- Carries drive along the inside of a robot's forearm, between two short shafts that have their own bearings.
- The ends of those shafts face each other 713 mm apart. The long shaft needs 1 mm of free float either way.
- At each end it sits in a steel sleeve coupling with a 20.03 mm bore. A 6 mm spring pin crosses the coupling 15 mm from the long shaft's end.
- It has no bearing of its own.
- Speed up to 3,600 rpm, peak torque 15 N m, reversing.
- An equal shaft runs alongside, 54 mm away.
- Dry, enclosed space.
- 600 a year.

Torque is easy here; whirling is the risk. Taken as pinned at its ends, a solid 20 mm bar of this length whirls at about 4,800 rpm, uncomfortably near 3,600. A tube loses more mass than stiffness: with a 3 mm wall it whirls at about 5,900 rpm.

The tube is 711 mm long, which leaves 1 mm at each end for the float. In torsion 15 N m makes 13 MPa. Each pin hole passes 15 / 0.017 = 880 N into a 3 mm wall, 49 MPa of bearing pressure, so ordinary S355 will do.

Cold-drawn precision tube of 20 mm won't do as it comes: its outside may be 0.08 mm over or under, and the largest would not enter the couplings' 20.03 mm bore. So the shaft starts as 22 x 4 mm tube, which already has the 14 mm bore, and is turned and centreless-ground outside to 20 h8. That leaves 0.03 to 0.06 mm of play in the couplings. It is sawn to length, and both 6 mm cross holes are drilled in one jig, which keeps them in line and at the right distance.

The part in build123d (millimetres):

```python
"""Long shaft."""

from typing import NamedTuple
from build123d import *

LEFT = (0, 1, 0)
ON_FLOOR = (Align.CENTER, Align.CENTER, Align.MIN)
FOREARM_REACH = 1225
FLOOR = Location()
STOCK = 3
LEAD = 0.5
PITCH = {3: 0.5, 4: 0.7, 5: 0.8, 6: 1, 8: 1.25, 10: 1.5, 12: 1.75, 16: 2, 20: 2.5}
WRIST_REAR = -190
SHAFT_D = 20
LONG_SHAFT_WALL = 3  # as a tube it whirls at 5900 rpm, and runs at 3600
REAR_BOSS_END = 262


def facing(point, way, turn=0):
    """A place at point whose z axis looks along way."""
    return Plane(point, (0, 1, 0) if way[0] else (1, 0, 0), way).location * Rot(0, 0, turn)


class Seat(NamedTuple):
    """A milled round face or bore. at: the middle of its floor; boss: a spigot that stays; fit: the wall is finished to H7 or h7."""
    name: str
    at: Location
    d: float
    high: float
    fit: bool = False
    boss: float = 0


class Flat(NamedTuple):
    """A face that is milled right across."""
    name: str
    at: Location
    size: tuple
    high: float = STOCK + 1


class Groove(NamedTuple):
    """A circlip's groove in a bore, DIN 472. at: the middle of its lower flank."""
    name: str
    at: Location
    d: float
    wide: float
    bore: float


class Keyseat(NamedTuple):
    """DIN 6885 A. at: the middle of its floor."""
    name: str
    at: Location
    long: float
    wide: float
    high: float


class Holes(NamedTuple):
    """kind: drill, tap or ream. sink: a counterbore (diameter, height) that stands above each place; through: the hole ends in the open."""
    name: str
    places: list
    d: float
    deep: float
    kind: str = "drill"
    sink: tuple = ()
    through: bool = False
    pitch: float = 0

    def thread_pitch(self):
        return self.pitch or PITCH[self.d]

    def core(self):
        """Diameter and depth of the tap drill's hole."""
        return round(self.d - self.thread_pitch() + 0.01, 1), self.deep + 3 * self.thread_pitch()


def cutters(f):
    """What a feature takes away."""
    if isinstance(f, Seat):
        r, b, lead = f.d / 2, f.boss / 2, LEAD * f.fit
        outer = [(r, f.high - lead), (r + lead, f.high)] if lead and not b else [(r, f.high)]
        inner = [(b - lead, f.high), (b, f.high - lead)] if lead and b else [(b, f.high)]
        return [turned([(b, 0), (r, 0), *outer, *inner]).moved(f.at)]
    if isinstance(f, Groove):
        return [turned([(0, 0), (f.d / 2, 0), (f.d / 2, f.wide), (0, f.wide)]).moved(f.at)]
    if isinstance(f, Holes):
        top = [(f.sink[0] / 2, 0), (f.sink[0] / 2, f.sink[1]), (0, f.sink[1])] if f.sink else [(0, 0)]
        core, drilled = f.core() if f.kind == "tap" and not f.through else (0, 0)
        end = [(0, -drilled), (core / 2, -drilled), (core / 2, -f.deep)] if core else [(0, -f.deep)]
        hole = turned([*end, (f.d / 2, -f.deep), (f.d / 2, 0), *top])
        return [hole.moved(at) for at in f.places]
    with BuildPart() as pocket:
        with BuildSketch(Plane(f.at)):
            Rectangle(*f.size) if isinstance(f, Flat) else SlotOverall(f.long, f.wide)
        extrude(amount=f.high + isinstance(f, Keyseat))
    return [pocket.part]


def machine(features):
    """Cuts seats, faces and grooves, then holes, from the part that is being built."""
    for drilled in (False, True):
        tools = [tool for f in features if isinstance(f, Holes) == drilled for tool in cutters(f)]
        if tools:
            add(tools, mode=Mode.SUBTRACT)


def turned(profile):
    """The body that a closed profile (radius, z) sweeps about z."""
    with BuildPart() as body:
        with BuildSketch(Plane.XZ):
            with BuildLine():
                Polyline(*profile, close=True)
            make_face()
        revolve(axis=Axis.Z)
    return body.part


def rod(at, d, z0, z1, mode=Mode.ADD):
    """A cylinder along the z axis of at."""
    with Locations(at * Pos(0, 0, z0)):
        Cylinder(d / 2, z1 - z0, align=ON_FLOOR, mode=mode)


REAR_STUB_END, FRONT_STUB_END = REAR_BOSS_END + 30, -WRIST_REAR + 30
PIN_D, PIN_IN = 6, 15
LONG_SHAFT_LONG = FOREARM_REACH - FRONT_STUB_END - REAR_STUB_END - 2
LONG_SHAFT_CUTS = [Holes("spring pins", [facing((0, SHAFT_D / 2, z), LEFT) for z in (PIN_IN, LONG_SHAFT_LONG - PIN_IN)], PIN_D, SHAFT_D, through=True)]

with BuildPart() as shaft:
    Cylinder(SHAFT_D / 2, LONG_SHAFT_LONG, align=ON_FLOOR)
    rod(FLOOR, SHAFT_D - 2 * LONG_SHAFT_WALL, 0, LONG_SHAFT_LONG, Mode.SUBTRACT)
    machine(LONG_SHAFT_CUTS)

result = shaft.part
```
